Top half of a folding camera quadcopter's body, which carries everything else. Datum: body centre, floor z = 0, camera toward -y.

- Four arm hubs, 24 mm out diagonally: 8.5 across, z 10.1 to 17.1, bore 2.9 widening to 3.0. Each folds 117° and has two grooves 0.5 deep; hold it there. The arm's beam, 4.7 wide, stops against you when folded.
- A trim ring over each: bore 8.26, outside 10.1.
- Lower shell: meets you at z 10.7, fixed from below by 1.4 mm tapping screws, one at each pivot and two through the flight board. On each pivot's axis it has a seat 2.86 across, floor z 9.6; beside each hub its guard rises to z 14.2.
- Flight board, 0.8 thick, underside z 12.4: 1.6 mm holes at ±(12.8, 6.8), (4.8, 12.2) and (6.8, -12.8).
- WiFi board, 19 x 17 x 0.8, underside z 16.1: 1.6 mm holes at ±(7.4, -6.4) and 1.3 mm holes at ±(7.6, 6.6). It gives off 0.5 W.
- Camera: 5 mm square base, front at y -13.8, axis z 13.6, lens 3.6 across.
- Charge socket: rear, x -5.5; switch: -x side.
- Propellers sweep above z 24.5.

Loads, 15.6 mm from a pivot: 15 N up, 10 N sideways. 120,000 a year.

The shell has to be bearing, spring and chassis at once. At 120,000 a year, one ABS injection moulding can do all three. It opens downward; one slide forms the lens barrel and another the five rear air slots, each about 1.3 x 2.9 mm.

Each pivot is a 2.8 mm post under a round lobe. A foot load puts 15 x 15.6 = 234 N mm into it. The lobe's neck is 4.8 mm wide, with a gusset beneath, but even at 1.6 mm deep it would see 234 / (4.8 x 1.6² / 6) = 114 MPa if it bent alone, and ABS yields near 40. So the lower shell must hold the post's other end: the hub's bore then pushes with about 234 / 6.7 = 35 N near each end of the post, close to where it is held. The post is cored for a screw from below.

Beside each hub stands a curved wall, 1.1 mm thick and fixed at one end only. Its rib reaches 0.4 mm into the hub's groove, and the wall bends to let the arm pass.

Both boards get two screw bosses and two locating pins, moulded down from the crown. The walls are 1 mm and the crown tops out at z 21.6, below the blades. The switch notch and charge port run out to the lower edge, so they need no slides.

CAD program (CadQuery, mm):

```python
"""Upper shell."""

import math
import cadquery as cq

PIVOT = 24                      # body centre to fold pivot, on the diagonal
FOLD = 117                      # every arm folds anticlockwise, against its own side
CORNERS = {"rear left": 45, "rear right": 135, "front right": 225, "front left": 315}
WALL = 1
DRAFT = 1
LEAN = math.tan(math.radians(DRAFT))
BORE_LEAN = 0.01                # 0.6 degrees, on posts and bores
Z_SKIRT, Z_LEDGE, Z_DECK, Z_CROWN = 10.7, 14.8, 18, 21.6
WAIST, WAIST_ANGLE = 14.5, 13   # the skirt is a shallow V on each side
FOLD_FLAT = 16.1                # flat that a folded arm lies along
FLANK_TOP, FLANK_FOOT, FLANK_BEARING, FLANK_SLOPE = 7.4, 11.55, 67.5, 55
RIDGE = [((12.3, 21.2), 21, 24), ((15.9, 19.7), 8, 29)]     # point on the diagonal, bearing and slope of each pair of facets
DECK_Y, DECK_HALF, DECK_SLOPE = 15.3, 11.6, 24.5
HOOD_HALF, HOOD_Y, Z_HOOD = 3.7, -14.8, 17.25
Z_LENS, BARREL_R, BARREL_Y, COLLAR_R, COLLAR_Y, OPENING_R = 13.6, 3.05, -17.6, 3.45, -15.6, 1.85
NOTCH_Y, NOTCH_W, NOTCH_X = 1.05, 5.5, -14.2        # a nail goes in on each side of the switch's knob
PORT_X, PORT_W, Z_PORT = -5.5, 4.6, 16.8            # charge port in the rear wall, beside the folded arm's motor
OUTLETS, OUTLET_W, OUTLET_H, Z_OUTLET = (-1.2, 1.2, 3.6, 6, 8.4), 1.4, 3, 15.3      # warm air leaves by the rear wall
HUB_R = 4.25
HUB_GAP = 0.15
HUB_EDGE = 0.5
Z_HUB_BOTTOM = 10.1
Z_HUB_TOP = 17.1
END_FLOAT = 0.1                 # above and below the hub
Z_CAP, Z_CUP = Z_HUB_TOP + END_FLOAT, Z_HUB_BOTTOM - END_FLOAT
CAP_R, Z_CAP_TOP = 4.1, 18.85
RING_R = 5.05
Z_RING = 17.6
Z_RING_TOP = 19.2
NECK_W, Z_NECK = 4.8, 18.15     # under the ring
SHOULDER_R, SHOULDER = 4.6, (-20, 211)          # the arc on which the ring stops
NECK_GUSSET = (155, 211)                        # the arc of the fillet under the neck
POST_R = 1.4
Z_POST = 9.6
Z_GUARD_TOP = 14.2
SHROUD_R, Z_SHROUD, Z_SHROUD_TOP, SHROUD_FROM = 5.5, Z_GUARD_TOP + 0.2, Z_CAP - 0.1, 195      # thick enough to be the detent's spring
DETENT_AT, DETENT_DEPTH, RIB_FLANKS = -43, 0.4, (20, 50)
BEAM_HALF = 2.35
WIFI_SCREW_L = 4
PILOT_R = 0.55
Z_BOARD_PILOT = 17.5            # a flight board screw's boss is cored up to the shell's sloping flank
BOARD_T = 0.8
Z_BOARD = 12.4
Z_WIFI = 16.1
BOSS_OUT, BOSS_ASIDE = 12.8, 6.8
BOARD_SCREWS = [(BOSS_OUT, BOSS_ASIDE), (-BOSS_OUT, -BOSS_ASIDE)]
BOARD_PINS = [(4.8, 12.2), (BOSS_ASIDE, -BOSS_OUT)]
BOARD_REST = 16.6               # from the centre to the ribs that back the board's corners
BOARD_HOLE = 1.6
WIFI_HOLE = 1.3
WIFI_SCREWS = [(7.4, -6.4), (-7.4, 6.4)]
WIFI_PINS = [(7.6, 6.6), (-7.6, -6.6)]
CAMERA_Y = HOOD_Y + WALL


def polar(r, angle):
    return r * math.cos(math.radians(angle)), r * math.sin(math.radians(angle))


def turn(angle):
    return cq.Location((0, 0, 0), (0, 0, 1), angle)


def spots(points):
    return [cq.Location((x, y, 0)) for x, y in points]


def corner(angle):
    """A pivot's own frame: x runs out along the open arm."""
    return turn(angle) * cq.Location((PIVOT, 0, 0))


PIVOTS = [corner(angle) for angle in CORNERS.values()]
QUARTERS = [turn(angle) for angle in CORNERS.values()]


def copies(part, places):
    """The part at each of the places, all on one stack."""
    return part.newObject([part.val().moved(place) for place in places])


def sector(profile, start, end):
    """A part of a solid of revolution from (r, z) points, between two bearings."""
    return (
        cq.Workplane("XZ")
        .polyline(profile).close()
        .revolve(end - start, (0, 0, 0), (0, 1, 0))
        .rotate((0, 0, 0), (0, 0, 1), start)
    )


def spun(profile):
    """A solid of revolution from (r, z) points, about the upright axis."""
    return cq.Workplane("XZ").polyline(profile).close().revolve(360, (0, 0, 0), (0, 1, 0))


def peg(r, z0, z1, lean=LEAN):
    """A cone of radius r at z0 that narrows toward z1."""
    return spun([(0, z0), (r, z0), (r - lean * abs(z1 - z0), z1), (0, z1)])


def block(x0, x1, y0, y1, z0, z1, draft=DRAFT):
    """A block of that plan at z0 that narrows toward z1; a negative draft widens it."""
    height = abs(z1 - z0)
    wide, narrow, flare = (z0, z1, 0) if draft >= 0 else (z1, z0, 2 * height * math.tan(math.radians(-draft)))
    plan = cq.Plane(((x0 + x1) / 2, (y0 + y1) / 2, wide), (1, 0, 0), (0, 0, narrow - wide))
    return (
        cq.Workplane(plan)
        .rect(abs(x1 - x0) + flare, abs(y1 - y0) + flare)
        .extrude(height, taper=abs(draft))
    )


def facet(reach, z, bearing, slope):
    """A plane that falls by slope toward bearing, and lies reach from the centre at height z."""
    normal = (*polar(math.sin(math.radians(slope)), bearing), math.cos(math.radians(slope)))
    return cq.Plane((*polar(reach, bearing), z), (*polar(1, bearing + 90), 0), normal)


def ridge_facets(turn=0):
    return [facet(u * math.cos(math.radians(bearing)), z, turn + side * bearing, slope) for (u, z), bearing, slope in RIDGE for side in (1, -1)]


def trim(part, facets, inset):
    """Cuts away all that lies outside the facets, each moved in by inset."""
    for plane in facets:
        part = part.cut(cq.Workplane(plane).workplane(offset=-inset).rect(200, 200).extrude(100))
    return part


def quarter(facets, inset, z0, z1):
    """A quarter of the body about +x, cut to its facets."""
    upright = 90 - DRAFT
    sides = [facet(WAIST * math.cos(math.radians(WAIST_ANGLE)), Z_LEDGE, side * (45 + WAIST_ANGLE), upright) for side in (1, -1)]
    tip = PIVOT - 2
    wedge = (
        cq.Workplane("XY", origin=(0, 0, z0))
        .polyline([(0, 0), (tip, -tip), (tip, tip)]).close()
        .extrude(z1 - z0)
    )
    return trim(wedge, [*sides, facet(FOLD_FLAT, Z_LEDGE, 45, upright), *facets], inset)


def skirt(inset, z0, z1):
    return (
        copies(quarter([], inset, z0, z1), QUARTERS)
        .combine()
        .union(block(-DECK_HALF + inset, DECK_HALF - inset, 0, DECK_Y - inset + LEAN * (Z_DECK - z0), z0, z1))
    )


def skin(inset, z0):
    """Crown, ledge, rear deck and camera hood as one solid, inset from the outside."""
    flanks = [facet(FLANK_TOP, Z_CROWN - 0.1, side * FLANK_BEARING, FLANK_SLOPE) for side in (1, -1)]
    feet = [facet(FLANK_FOOT, Z_LEDGE, side * FLANK_BEARING, 90 - DRAFT) for side in (1, -1)]
    deck = trim(
        block(-DECK_HALF + inset, DECK_HALF - inset, 7.5, DECK_Y - inset + LEAN * (Z_DECK - z0), z0, Z_CROWN - 0.45 - inset),
        [facet(DECK_Y, Z_DECK, 90, DECK_SLOPE), *ridge_facets(45), *ridge_facets(135)],
        inset,
    )
    foot = HOOD_HALF - inset + LEAN * (Z_HOOD - z0)
    crown = quarter([facet(0, Z_CROWN, 0, 2), *flanks, *feet, *ridge_facets()], inset, z0, Z_CROWN + 1)
    return (
        copies(crown, QUARTERS)
        .combine()
        .union(skirt(inset, z0, Z_LEDGE - inset))
        .union(deck)
        .union(block(-foot, foot, HOOD_Y + inset - LEAN * (Z_LENS - z0), -8, z0, Z_HOOD - inset))
    )


def hub_room(z0):
    """The room in which a hub turns, under its cap."""
    return peg(HUB_R + HUB_GAP, Z_CAP, z0, -BORE_LEAN)


def detent(tip, z0, z1, flanks=RIB_FLANKS):
    """A V-shaped rib that points at the pivot, its tip at that radius at z0."""
    depth = DETENT_DEPTH + 0.3
    behind, ahead = (depth / math.tan(math.radians(flank)) for flank in flanks)
    points = [(tip, 0, z0), (tip + depth, -behind, z0), (tip + depth, ahead, z0)]
    rib = cq.Wire.makePolygon([cq.Vector(*point) for point in points], close=True)
    height = z1 - z0
    solid = cq.Solid.extrudeLinear(rib, [], cq.Vector(-BORE_LEAN * height, 0, height))
    return cq.Workplane(obj=solid).rotate((0, 0, 0), (0, 0, 1), DETENT_AT)


def shroud():
    """The curved wall beside a hub. Fast to the shell at one end only, it is the detent's spring."""
    profile = [(HUB_R, Z_SHROUD), (SHROUD_R, Z_SHROUD), (SHROUD_R - 0.04, Z_SHROUD_TOP), (HUB_R, Z_SHROUD_TOP)]
    return sector(profile, SHROUD_FROM, 350).cut(block(0, 8, -BEAM_HALF - 0.1, 4, Z_SHROUD, Z_RING, -DRAFT))


def detent_rib(z_top):
    return detent(HUB_R - DETENT_DEPTH, Z_SHROUD, z_top)


def cap():
    """Dished cap, the neck that carries it, the ring's shoulder and the pivot post."""
    root = POST_R + BORE_LEAN * (Z_CAP - Z_POST)
    neck = peg(RING_R + 0.15, Z_CAP, Z_NECK).intersect(block(-8, 0, -NECK_W / 2, NECK_W / 2, Z_CAP, Z_NECK))
    dished = (
        cq.Workplane("XZ")
        .moveTo(0, Z_CAP_TOP - 0.3)
        .lineTo(0.5, Z_CAP_TOP - 0.3)
        .tangentArcPoint((CAP_R - 0.55, Z_CAP_TOP), relative=False)
        .lineTo(CAP_R - 0.15, Z_CAP_TOP)
        .lineTo(CAP_R, Z_CAP_TOP - 0.15)
        .lineTo(CAP_R, Z_CAP)
        .lineTo(root + 0.25, Z_CAP)
        .lineTo(root, Z_CAP - 0.25)
        .lineTo(POST_R, Z_POST + 0.3)
        .lineTo(POST_R - 0.3, Z_POST)
        .lineTo(0, Z_POST)
        .close()
        .revolve(360, (0, 0, 0), (0, 1, 0))
    )
    return (
        neck
        .union(dished)
        .union(sector([(3, Z_CAP), (SHOULDER_R, Z_CAP), (SHOULDER_R, Z_RING), (3, Z_RING)], *SHOULDER))
        .union(sector([(HUB_R + HUB_GAP - HUB_EDGE - 0.1, Z_CAP), (SHOULDER_R, Z_CAP), (SHOULDER_R, Z_CAP - HUB_EDGE - 0.3)], *NECK_GUSSET))
        .cut(detent(HUB_R - DETENT_DEPTH - 0.14, Z_CAP, Z_RING_TOP))       # keeps the detent rib free of the cap
        .cut(spun([(0, Z_POST), (PILOT_R + 0.2, Z_POST), (PILOT_R + 0.03, Z_POST + 0.3), (PILOT_R - 0.05, Z_CAP), (0, Z_CAP)]))
    )


def pilot(z, floor):
    """A hole for a tapping screw that comes from below."""
    return spun([(0, z), (PILOT_R + 0.2, z), (PILOT_R, z + 0.3), (PILOT_R - 0.04, floor), (0, floor)])


def screw_boss():
    """A boss on which the flight board lies, joined to the wall beside it."""
    top = Z_BOARD + BOARD_T
    return (
        peg(1.45, top, Z_CROWN, -LEAN)
        .union(block(0, 2.4, -0.8, 0.8, top, Z_CROWN, -DRAFT).rotate((0, 0, 0), (0, 0, 1), -22.5))
        .cut(pilot(top, Z_BOARD_PILOT))
    )


def pin_boss(hole, z):
    """A post with a shoulder at z, and a pin that locates a board."""
    r, seat, tip = hole / 2 - 0.08, hole / 2 + 0.3, z - BOARD_T - 0.8
    return spun([(0, Z_CROWN), (seat + LEAN * (Z_CROWN - z), Z_CROWN), (seat, z), (r, z), (r - 0.02, tip + 0.4), (r - 0.25, tip), (0, tip)])


def upper_room():
    """All that is hollow in the upper shell, open to below."""
    under, wifi_top = Z_SKIRT - 3, Z_WIFI + BOARD_T
    board_screws = [place * turn(180 * k) for k, place in enumerate(spots(BOARD_SCREWS))]
    room = (
        skin(WALL, under)
        .cut(copies(peg(5.7, Z_CAP - WALL, Z_CROWN, -LEAN), PIVOTS))     # backs the neck
        .cut(copies(block(BOARD_REST - PIVOT, -HUB_R - 0.4, -0.45, 0.45, Z_BOARD + BOARD_T, Z_CROWN, -0.6), PIVOTS))      # takes the push on a motor's plug
        .union(copies(hub_room(under), PIVOTS))
        .cut(copies(detent_rib(Z_CAP), PIVOTS))
        .cut(copies(screw_boss(), board_screws))
        .cut(copies(pin_boss(BOARD_HOLE, Z_BOARD + BOARD_T), spots(BOARD_PINS)))
        .cut(copies(pin_boss(WIFI_HOLE, wifi_top), spots(WIFI_PINS)))
        .cut(copies(peg(1.45, wifi_top, Z_CROWN, -LEAN), spots(WIFI_SCREWS)))
        .union(copies(pilot(wifi_top, Z_WIFI + WIFI_SCREW_L + 0.5), spots(WIFI_SCREWS)))
    )
    # Switch notch and charge port run out to the skirt's edge
    flare = LEAN * (Z_LEDGE - under)
    room = (
        room
        .union(block(-17, -12, NOTCH_Y - NOTCH_W / 2 - flare, NOTCH_Y + NOTCH_W / 2 + flare, under, Z_LEDGE - WALL))
        .union(block(-17, NOTCH_X + flare, NOTCH_Y - NOTCH_W / 2 - flare, NOTCH_Y + NOTCH_W / 2 + flare, under, Z_LEDGE))
    )
    flare = LEAN * (Z_PORT - under)
    return room.union(block(PORT_X - PORT_W / 2 - flare, PORT_X + PORT_W / 2 + flare, 13, 17.5, under, Z_PORT))


def outlets():
    """The slots in the rear wall, which widen outward."""
    return (
        cq.Workplane("XZ", origin=(0, DECK_Y + 3, 0))
        .pushPoints([(x, Z_OUTLET) for x in OUTLETS])
        .slot2D(OUTLET_H, OUTLET_W, 90)
        .extrude(3.4 + WALL, taper=DRAFT)
    )


def along_lens(profile):
    """A solid of revolution from (r, y) points, about the camera's axis."""
    return (
        cq.Workplane("XY", origin=(0, 0, Z_LENS))
        .polyline(profile).close()
        .revolve(360, (0, 0, 0), (0, 1, 0))
    )


def lens_bore():
    return along_lens([(0, BARREL_Y - 1), (OPENING_R + 0.15, BARREL_Y - 1), (OPENING_R + 0.15, BARREL_Y), (OPENING_R, BARREL_Y + 0.15), (OPENING_R - 0.04, CAMERA_Y + 0.2), (0, CAMERA_Y + 0.2)])


def make_upper_shell():
    barrel = [(0, BARREL_Y), (BARREL_R - 0.3, BARREL_Y), (BARREL_R - 0.04, BARREL_Y + 0.26), (BARREL_R, COLLAR_Y), (COLLAR_R - 0.2, COLLAR_Y), (COLLAR_R - 0.02, COLLAR_Y + 0.18), (COLLAR_R, -WAIST), (0, -WAIST)]
    folded = [pivot * turn(FOLD) for pivot in PIVOTS]
    return (
        skin(0, Z_SKIRT)
        .union(copies(shroud(), PIVOTS))
        .cut(copies(peg(RING_R + 0.05, Z_RING, Z_CROWN, -LEAN), PIVOTS))      # the ring's seat
        # The folded arm stops against this face, which leans away so that the beam bears at its foot
        .cut(copies(block(0, 8, 0, BEAM_HALF - 0.07, Z_CUP, Z_RING + 0.6, -2 * DRAFT), folded))
        .union(along_lens(barrel))
        .cut(upper_room())
        .cut(lens_bore())
        .cut(outlets())
        .union(copies(detent_rib(Z_SHROUD_TOP), PIVOTS))
        .union(copies(cap(), PIVOTS))
    )


result = make_upper_shell()
```
